- Holds the inner ends of a mower's two wheel gear motors down in their cradles.
- Datum: the common motor axis; x from the middle, y forward, z up.
- Motors: cans 36 across from x ±17.5 to ±57.5, with 32 mm encoder caps inboard of them. Cradles at x ±38 support them from below, up to z -9.
- Pillars: two, at x 0, y ±25.5, tops at z 0, each with a 2.9 hole.
- Above: the battery tube's underside, z 21.8 at y -18, rising to 22.1 at y 18.
- Load: a peak wheel thrust of 47 N acts 141 from the middle. Each motor pivots about screws at x ±92.5, so its inner end pushes fore or aft with 42 N, 84 N for both.
- Cans up to about 80 °C; dry; 30,000 a year.

One piece spans both motors, because there are only two pillars and they stand between the motors' ends. It is a half pipe 90 mm long with a 36 mm bore, so it reaches 27.5 mm along each can and clears the smaller encoder caps.

The flanges lie at the height of the axis, so the 84 N reaches the two screws mainly as shear. They are 3 mm thick, and the pipe's wall is 2.5.

The screws are at the middle but the load comes at the ends: 42 N at x 38 bends the piece sideways with 1.6 N m. The pipe and its flanges carry that by themselves, at under 1 MPa. Four ribs of 2.2 mm run across the pipe, tie it to the flanges and keep its half round from spreading. Two stand over the cradles at x ±38 and two near the screws at ±12. Ribs that rise to z 21.6 would leave only 0.2 mm under the battery tube at y -18. Chassis, shell and tube can vary by more than that, and the tube would then rest on the ribs. So their tops fall from z 20.6, just over the pipe's crown, to 20 at y ±18, which leaves over 1.3 mm under the tube at the crown and 1.8 at y -18. At the crown the pipe's wall resists the spreading almost alone: the whole 42 N on an arm of 19 mm, over 45 mm of its length, bends it with 17 MPa, which the material bears even at 80 °C.

Glass-filled PA6 keeps its stiffness against warm cans, where plain PP would creep and let the motors rattle. Everything draws straight up and down, so the mould needs no slide.

The part in FreeCAD (millimetres):

```python
"""Motor bracket. A ribbed half pipe that holds both gear motors down."""

import math
import FreeCAD as App
import Part
from FreeCAD import Vector

DRAFT = 0.6
WALL = 3
THIN = 2.5
CLEAR = {2: 2.4, 2.2: 2.6, 2.9: 3.3, 3: 3.4, 3.5: 3.9, 4: 4.5, 4.2: 4.6}
RIB_COVE = 0.8
WHEEL_R = 95
AXLE_Z = WHEEL_R
GEAR_D = 36
EAR_Y = 25.5
CRADLE_X = 38
BRACKET_X = 45
PACK_Z = 120
SIDES = (-1, 1)


def slope(degrees):
    return math.tan(math.radians(degrees))


def outline(u0, u1, v0, v1, z, radius=0):
    """A flat rectangle with rounded corners."""
    if not radius:
        return Part.makePolygon([Vector(u0, v0, z), Vector(u1, v0, z), Vector(u1, v1, z), Vector(u0, v1, z), Vector(u0, v0, z)])
    centres = [(u1 - radius, v1 - radius), (u0 + radius, v1 - radius), (u0 + radius, v0 + radius), (u1 - radius, v0 + radius)]
    arcs = [
        Part.makeCircle(radius, Vector(u, v, z), Vector(0, 0, 1), 90 * i, 90 * (i + 1))
        for i, (u, v) in enumerate(centres)
    ]
    edges = []
    for i, arc in enumerate(arcs):
        following = arcs[(i + 1) % 4]
        edges += [arc, Part.makeLine(arc.valueAt(arc.LastParameter), following.valueAt(following.FirstParameter))]
    return Part.Wire(edges)


def mirrored(half):
    """The corners of a symmetric outline, from those of its right half."""
    return [*half, *((-u, v) for u, v in half[::-1] if u)]


def prism(corners, start, end):
    """The (y, z) outline at start, drawn along x to end."""
    points = [Vector(start, y, z) for y, z in corners]
    return Part.Face(Part.makePolygon([*points, points[0]])).extrude(Vector(end - start, 0, 0))


def block(u0, u1, v0, v1, start, end, radius=0):
    """A rectangle at start, drawn up to end and narrowing by the draft."""
    inset = (end - start) * slope(DRAFT)
    foot = outline(u0, u1, v0, v1, start, radius)
    top = outline(u0 + inset, u1 - inset, v0 + inset, v1 - inset, end, radius - inset if radius else 0)
    return Part.makeLoft([foot, top], True, True)


def half_round(d, start, end):
    """The upper half of a cylinder along x."""
    arc = Part.Arc(Vector(start, d / 2, 0), Vector(start, 0, d / 2), Vector(start, -d / 2, 0)).toShape()
    base = Part.makeLine(Vector(start, -d / 2, 0), Vector(start, d / 2, 0))
    return Part.Face(Part.Wire([arc, base])).extrude(Vector(end - start, 0, 0))


def inside_corners(part):
    """The sharp inside edges where the pipe, the plate and the ribs meet."""
    edges = []
    for edge in part.Edges:
        middle = edge.CenterOfMass
        on_plate = abs(middle.z - WALL) < 1e-3
        on_pipe = all(abs(math.hypot(v.Y, v.Z) - r - THIN) < 1e-3 for v in edge.Vertexes)
        # the outer edges of the plate and the pipe stay sharp
        if abs(middle.x) < BRACKET_X - 2 and abs(middle.y) < EAR_Y + 4.5 and (on_plate or on_pipe):
            edges.append(edge)
    return edges


r, crown = GEAR_D / 2, PACK_Z - THIN - 0.9 - AXLE_Z
pipe = half_round(GEAR_D + 2 * THIN, -BRACKET_X, BRACKET_X).common(block(-BRACKET_X, BRACKET_X, -40, 40, 0, 30))
plate = block(-BRACKET_X, BRACKET_X, -EAR_Y - 5, EAR_Y + 5, 0, WALL, radius=4)
rib = prism(mirrored([(EAR_Y + 4, WALL - 1), (r, crown)]), -BRACKET_X, BRACKET_X)
ribs = [rib.common(block(x - 1.1, x + 1.1, -40, 40, 0, 30)) for x in (-CRADLE_X, -12, 12, CRADLE_X)]
bracket = pipe.fuse(plate).removeSplitter().fuse(ribs).removeSplitter()
bracket = bracket.makeFillet(RIB_COVE, inside_corners(bracket))
# the ribs are drawn higher, so that their coves run on over the pipe, and then cut down to clear the battery tube
bracket = bracket.cut(prism(mirrored([(0, r + THIN + 0.1), (r, r + 2), (40, r + 2), (40, 30)]), -60, 60))
bracket = bracket.cut(half_round(GEAR_D, -60, 60))
for side in SIDES:
    bracket = bracket.cut(Part.makeCylinder(CLEAR[3.5] / 2, WALL, Vector(0, side * EAR_Y, 0)))

result = bracket.removeSplitter()
Part.show(result)
```
